A robot's upper arm swings in a fork. The reducer carries it on the left; on the right it needs a fixed stub that enters the arm's ball bearing and lets the cables through.

From the right cheek's outer face, going inward: the aluminium cheek has a 126 mm bore, 10.5 mm deep, and six M4 threads on a 136.5 mm circle, the first at 30°. A 0.3 mm shim lies on that face. The bearing, 100 × 125 × 13, starts 13 mm in. Its outer ring is pressed into the arm, so the inner one must slide. A plastic cable liner snaps through the stub: it needs a 92 mm bore, 26 mm deep from the face, with a 6 mm, 45° cone at the outer mouth, which lies 4 mm outside the face.

The radial load reaches 2.2 kN as the arm slews. Joints get to 60 °C. It must come out again for service. 400 a year.

Strength isn't the issue: 2.2 kN, 19.5 mm from the flange, would stress even the 4 mm wall to only a few MPa. Warmth is. An aluminium stub would outgrow the steel ring by about 100 × 40 × 0.00001 = 0.04 mm and jam, so it is C45, turned from tube and blackened.

The bearing seat is 99.98 mm, 0.02 under the ring, with a 105 mm shoulder that touches only the inner ring. A 146 mm flange, 3.7 mm thick, lies on the shim.

The 125.9 mm pilot has 0.1 mm of play in the cheek. The bearing thus sets the journal's place, and the fork isn't strained when the screws are tightened. Six M4 at about 3.5 kN then hold 6 × 3.5 × 0.15 = 3.2 kN by friction.

Two M4 threads in the flange take two of those screws to jack the journal out. The bore and cone are the liner's.

The model, in FreeCAD:

```python
"""J2 journal."""

import math
import FreeCAD as App
import Part
from FreeCAD import Vector

Z = Vector(0, 0, 1)
PITCH = {4: 0.7}  # ISO 261
CLEARANCE = {4: 4.5}  # ISO 273 medium
LEAD = 0.5  # lead-in chamfer of bores and spigots
RING_PLAY = 0.02
SHIM = 0.3

BEARING = (100, 125, 13)  # ISO 15: bore, outside, width
JOURNAL = (146, 4, 136.5, 10, 13, 92)  # flange, thick, bolt circle, pilot length, to the bearing, bore
JOURNAL_PLAY = 0.1
JOURNAL_BORE = BEARING[1] + 1
SCREW = 4


def ring(circle, count, z, start):
    """Points of a bolt circle."""
    angles = [math.radians(start + 360 * k / count) for k in range(count)]
    return [Vector(circle / 2 * math.cos(a), circle / 2 * math.sin(a), z) for a in angles]


def drill(points, d, depth):
    return [Part.makeCylinder(d / 2, depth + 0.1, p + Z * 0.1, -Z) for p in points]


def turn(profile):
    """Revolves a profile of (radius, z) about z."""
    points = [Vector(r, 0, z) for r, z in profile]
    face = Part.Face(Part.makePolygon(points + points[:1]))
    return face.revolve(Vector(0, 0, 0), Z, 360)


def journal_passage():
    """Its radius, the flare of its outer mouth, and the levels of its two ends."""
    (_, thick, _, _, reach, hollow), width = JOURNAL, BEARING[2]
    return hollow / 2, round(width / 2), -reach - width, thick


def journal_profile():
    """It slides into its bearing, whose outer ring is the pressed one."""
    (flange, _, _, pilot_length, reach, _), (inner, _, width) = JOURNAL, BEARING
    hole, flare, end, thick = journal_passage()
    pilot, seat = (JOURNAL_BORE - JOURNAL_PLAY) / 2, (inner - RING_PLAY) / 2
    shoulder = seat + width / 5
    outside = [
        (seat - LEAD, end), (seat, end + LEAD), (seat, -reach), (shoulder, -reach),
        (shoulder, -pilot_length), (pilot - LEAD, -pilot_length), (pilot, LEAD - pilot_length),
    ]
    return [
        (hole, end), *outside, (pilot, SHIM), (flange / 2, SHIM),
        (flange / 2, thick), (hole + flare, thick), (hole, thick - flare),
    ]


def clear():
    """Clearance holes."""
    _, thick, circle, *_ = JOURNAL
    return drill(ring(circle, 6, thick, 30), CLEARANCE[SCREW], thick + 0.1)


def jacking_threads():
    """Two of a journal's screws, turned into these, draw it out.

    Threads at their major diameter.
    """
    _, thick, circle, *_ = JOURNAL
    return drill(ring(circle, 2, thick, 60), SCREW, thick - SHIM + 2 * PITCH[SCREW])


journal = turn(journal_profile())
journal = journal.cut(clear() + jacking_threads())

result = journal
Part.show(result)
```
